- Contact on a robot's back that meets a sprung contact of its charging dock. One serves plus and one minus.
- The contacts press at 128 and 148 mm above the floor. The robot may stop 40 mm to either side.
- Current 7 A at about 26 V, every day for years, with some sliding at each docking.
- It is mounted on the outside of a flat plastic panel, 2.5 mm thick.
- Two M3 × 8 screws come from inside, 35 mm either side of the middle.
- In the middle a brass terminal post with an M3 × 6 stud comes through the panel and must touch bare metal.
- The contact face must have no holes or heads.
- Damp cloths and kitchen air. 4,000 a year.

The docking error sets the length: 40 mm either way plus the contact's own width gives 100 mm. The height is 10 mm, which leaves a 10 mm gap between the two polarities.

So the part is simply a length of 10 mm square brass bar, sawn off and chamfered. Brass C360 conducts well, and it drills and taps quickly. Nickel plating keeps the face bright in kitchen air and under the sliding contact.

Plain sawn bar would have sharp edges, and it stands 10 mm out from the robot's back, where hands and cloths pass. So every edge except the four against the panel has a 0.5 mm chamfer, cut before plating. This leaves the contact face 99 × 9 mm flat. With the robot 40 mm off, 19.5 of the 20 mm allowed for the contact's width still lie on the flat.

All three M3 threads are in the back, at the middle and 35 mm to either side, so the contact face stays whole. They are 7 mm deep. The panel screws use 5.5 mm of that and the terminal's stud 6. With the drill's run-out the holes still end about 0.7 mm short of the face.

The terminal post seats directly on the bar's back, so the current passes from metal to metal and never depends on clamped plastic.

The model, in build123d:

```python
"""Charging bar. Its back lies against the panel on z = 0; x runs along the bar, and z points out of the panel, not up from the floor."""

import math
from functools import cache
from build123d import *

PITCH = {2: 0.4, 3: 0.5, 4: 0.7, 6: 1, 10: 1.5, 16: 1.5}  # ISO metric threads
BAR = (100, 10)
BAR_SCREW_X = 35
BAR_EDGE = 0.5  # chamfer on every edge but the four against the panel
LOW = (Align.CENTER, Align.CENTER, Align.MIN)


def tan(degrees):
    return math.tan(math.radians(degrees))


def outline(*corners):
    """A face through corners (x, y) or (x, y, radius)."""
    with BuildSketch() as shape:
        with BuildLine():
            Polyline(*[c[:2] for c in corners], close=True)
        make_face()
        for x, y, radius in (c for c in corners if len(c) == 3):
            fillet(shape.vertices().sort_by_distance((x, y, 0))[0], radius)
    face = shape.face()
    return face if face.normal_at().Z > 0 else -face


def turned(*corners):
    """A solid of revolution about z through corners (r, z) or (r, z, radius)."""
    return Solid.revolve(Plane.XZ * outline(*corners), 360, Axis.Z)


def drilled_depth(d, depth):
    return depth + 3 * PITCH[d]


def tapped(d, depth, at, along):
    """A blind thread with its drilled run-out."""
    core, deep = (d - PITCH[d]) / 2, drilled_depth(d, depth)
    return Plane(at, z_dir=along) * turned((0, 0), (d / 2, 0), (d / 2, depth), (core, depth), (core, deep), (0, deep + core / tan(59)))


UP = (0, 0, 1)
BAR_TAP, BAR_HOLE_XS = 7, (-BAR_SCREW_X, 0, BAR_SCREW_X)  # two screws, and the terminal post between them


@cache
def make_charging_bar():
    with BuildPart() as bar:
        Box(BAR[0], BAR[1], BAR[1], align=LOW)
        chamfer([e for e in bar.edges() if e.center().Z > 1], BAR_EDGE)
        add([tapped(3, BAR_TAP, (x, 0, 0), UP) for x in BAR_HOLE_XS], mode=Mode.SUBTRACT)
    return bar.part


result = make_charging_bar()
```
